Two parallel rails form the backbone of an underwater vehicle's lower hull, which hangs from two struts. Design one rail that serves on both sides; four are needed a year.

Stations run from the fore end; heights from the rail's middle toward the hull's axis, which is 135 mm away.
- Inner face 20 mm from the hull's mid-plane. The skin's inside radius is 166 mm, and a pressure housing of 115 mm radius has its axis in the mid-plane, 150 mm from the rail's middle.
- Struts: M10 bolts at stations 52, 77, 1234 and 1259, heights ±12.5. At 52 and 1234 the bolt at −12.5, at 77 and 1259 the one at +12.5, has an 11 k6 shank that must locate.
- Post: M10 at 644, ±12.5.
- Ribs and instruments: M8 at 181, 492, 827, 952 and 1176, ±12.5.
- An M6 anode screw at 902, height 0.
- End plates 1,374 mm apart, each on a 5 mm dowel at height 0 and M6 screws at ±12.5.
- Crane snatch: 1,500 N per rail, spread along it.

Everything bolts through flat faces, so the rail is a plain flat bar of 6061, 16 × 50 mm, sawn to 1,374 mm, drilled and anodised. At that size its outer corner comes to a radius of 164 mm under the 166 mm skin, and its inner edge stays almost 12 mm from the housing.

As a beam on the two struts, 1,182 mm apart, it sees 1,500 × 1.182 / 8 = 222 N m. The weakest section near the middle is at the post's two 11 mm holes, where 4,325 mm³ of section modulus is left. That gives 51 MPa, low for 6061-T6.

Of the bolt holes, only the four that locate are reamed, to 11.03 mm; the others have clearance, so the bolts don't fight each other. The ends are tapped M6, 17 mm deep, either side of the dowel's hole. The 16 mm thickness leaves 5 mm of metal beside each of those threads.

The model, in build123d:

```python
"""Lower rail."""

from build123d import *

BOLT_COLUMNS = (45, 70)  # aft of the leading edge
FORE_STRUT_X = 305
AFT_STRUT_X = 1487
POST_W = 40
RAIL_T = 16
RAIL_H = 50
BOLT_ROWS = (-12.5, 12.5)
FIT_BOLTS, PLAIN_BOLTS = list(zip(BOLT_COLUMNS, BOLT_ROWS)), list(zip(BOLT_COLUMNS, BOLT_ROWS[::-1]))  # the two diagonals of a strut's corner: column and row
FIT_HOLE = 11.03
RIB_T = 20
END_RIB_T = 15
BLOCK_L = 24
FOAM_T = 105
BOW_RIB_X = 283
RAIL_X = BOW_RIB_X + END_RIB_T
SAIL_RIBS_X = (1317, 1317 + RIB_T + FOAM_T)
STERN_RIB_X = SAIL_RIBS_X[1] + RIB_T + 2 * FOAM_T
RAIL_L = STERN_RIB_X - RAIL_X
ANODE_X = 1200
DOWEL_DEPTH = 8
BAIL_X = 1034
LIFT_T = 12
LIFT_GAP = 20
LIFT_X = (BAIL_X - LIFT_GAP / 2 - LIFT_T, BAIL_X + LIFT_GAP / 2)
TUBE_L, COLLAR_L, FLANGE_T = 297, 20, 18  # two tubes and a coupler, as the lathe takes 300 at most
HOUSING_L = 2 * TUBE_L + COLLAR_L + 2 * FLANGE_T
HOUSING_X = LIFT_X[0] - 5 * FOAM_T
HOUSING_MID = HOUSING_X + HOUSING_L / 2
SHORT_CHEEK = HOUSING_X + HOUSING_L - LIFT_X[1] - LIFT_T
HOUSING_RIBS_X = (HOUSING_X + FOAM_T - SHORT_CHEEK - RIB_T, HOUSING_X + HOUSING_L)  # the fore rib only cradles it, so that the fore cap comes off
SADDLE_BACK = 72
POST_X = BAIL_X - SADDLE_BACK - POST_W / 2
STRUTS_X = (FORE_STRUT_X, AFT_STRUT_X)
HOUSING_BLOCKS_X = [x - BLOCK_L / 2 for x in HOUSING_RIBS_X]
SAIL_BLOCKS_X = [x + RIB_T + BLOCK_L / 2 for x in SAIL_RIBS_X]
SADDLE_RIB_X = HOUSING_MID - RIB_T / 2
SADDLE_BLOCK_X = SADDLE_RIB_X - BLOCK_L / 2
HANGERS_X = (1250, SAIL_BLOCKS_X[1])
PITCH = {3: 0.5, 4: 0.7, 5: 0.8, 6: 1, 8: 1.25, 10: 1.5}
CORE = {3: 2.5, 4: 3.3, 5: 4.2, 6: 5, 8: 6.8, 10: 8.5}
CLEAR = {3: 3.4, 4: 4.5, 5: 5.5, 6: 6.6, 8: 9, 10: 11}
DOWN = (Align.CENTER, Align.CENTER, Align.MAX)


def at(point, way):
    """A place whose z points along way."""
    return Plane(origin=point, z_dir=way).location


def drilled(d, depth):
    """Holes that run down from the current locations."""
    Cylinder(d / 2, depth, align=DOWN, mode=Mode.SUBTRACT)


def pointed(d, depth):
    """Holes that end in the drill's point."""
    drilled(d, depth)
    with Locations((0, 0, -depth)):
        Cone(0, d / 2, 0.3 * d, align=DOWN, mode=Mode.SUBTRACT)


def tapped(d, depth):
    """Blind threads that run down from the current locations, drilled two pitches deeper."""
    drilled(d, depth)
    drilled(CORE[d], depth + 2 * PITCH[d])


def bolt_pairs(*stations):
    return [(x - RAIL_X, row) for x in stations for row in BOLT_ROWS]


RAIL_STRUT_HOLES, RAIL_FIT_HOLES = ([(x + column - RAIL_X, row) for x in STRUTS_X for column, row in bolts] for bolts in (PLAIN_BOLTS, FIT_BOLTS))
LOWER_RAIL_HOLES = {10: RAIL_STRUT_HOLES + bolt_pairs(POST_X), 8: bolt_pairs(*HOUSING_BLOCKS_X, SADDLE_BLOCK_X, *HANGERS_X)}
RAIL_END_DEPTH = 17


def rail_end_places(rows=BOLT_ROWS):
    return [at((x, row, 0), (way, 0, 0)) for x, way in ((0, -1), (RAIL_L, 1)) for row in rows]


bolt_holes = LOWER_RAIL_HOLES

with BuildPart() as bar:
    Box(RAIL_L, RAIL_H, RAIL_T, align=(Align.MIN, Align.CENTER, Align.CENTER))
    for d, holes in bolt_holes.items():
        with Locations(*holes):
            Hole(CLEAR[d] / 2)
    with Locations(*RAIL_FIT_HOLES):
        Hole(FIT_HOLE / 2)
    with Locations((ANODE_X - RAIL_X, 0)):
        Hole(3)  # M6
    with Locations(*rail_end_places()):
        tapped(6, RAIL_END_DEPTH)
    with Locations(*rail_end_places([0])):
        pointed(5, DOWEL_DEPTH + 2)

result = bar.part
```
